A toy's battery hatch is screwed at its rear end only. Its front end needs two small parts that hook over the floor. Datum: y aft; z = 0 at the top of hatch and floor, which are flush.

- Hatch: front edge at y = -17.6, 3 thick, with a slot 6.2 long and 3.2 wide at y = -10.5 for each part.
- Floor: edge at y = -18. The hook must lap it by at least 2 mm.
- Room: a bulkhead at y = -21, a foam pad from y = -4, and a battery holder 3.5 above.
- The hatch is tilted and slid in by hand, front end first.
- Load: when the toy falls 850 mm the cells push the hatch down, with about 50 N on each hook.
- Ten a year.

With 3.5 mm of height there is room for a bar of 3 mm plywood standing on edge, laser-cut with its grain lengthwise. It runs from y = -20.5 to -5.5, so it laps the floor by 2.5 mm and stays 0.5 mm off the bulkhead.

If the 50 N act at the very tip, 2.9 mm ahead of the hatch, the 3 x 3 mm section sees 50 x 2.9 / 4.5 = 32 MPa. On edge, plywood bears about 45 MPa along the grain. This counts on glue along the whole foot, which is why the bar reaches 12 mm back over the hatch.

A 6 mm tab goes down through the hatch's slot and sets position and direction. The front corners are chamfered 0.5 mm, so the tip finds its way over the floor's edge when the hatch is tilted in.

The part in CadQuery (millimetres):

```python
"""Hatch tongue. Stands in a slot of the hatch, and hooks over the floor.

Drawn lying flat: x here is the brief's y (aft), and y here is its z (up).
"""

import cadquery as cq

SHEET = 3
LEAD_IN = 0.5
HATCH_L = 69
HATCH_Y = 16.5
TONGUE_L = 15
TONGUE_LAP = 2.5
TONGUE_TAB = 6
TONGUE_TAB_Y = -10.5


def tab(width, length=SHEET):
    """Hangs from the x axis, with a lead-in on both outer corners."""
    return (
        cq.Workplane("XY")
        .box(width, length, SHEET, centered=(True, False, False))
        .translate((0, -length, 0))
        .edges("|Z and <Y")
        .chamfer(LEAD_IN)
    )


tongue = (
    cq.Workplane("XY", origin=(HATCH_Y - HATCH_L / 2 - TONGUE_LAP, 0, 0))
    .box(TONGUE_L, SHEET, SHEET, centered=False)
    .edges("|Z and <X")
    .chamfer(LEAD_IN)
    .union(tab(TONGUE_TAB).translate((TONGUE_TAB_Y, 0, 0)))
)

result = tongue
```
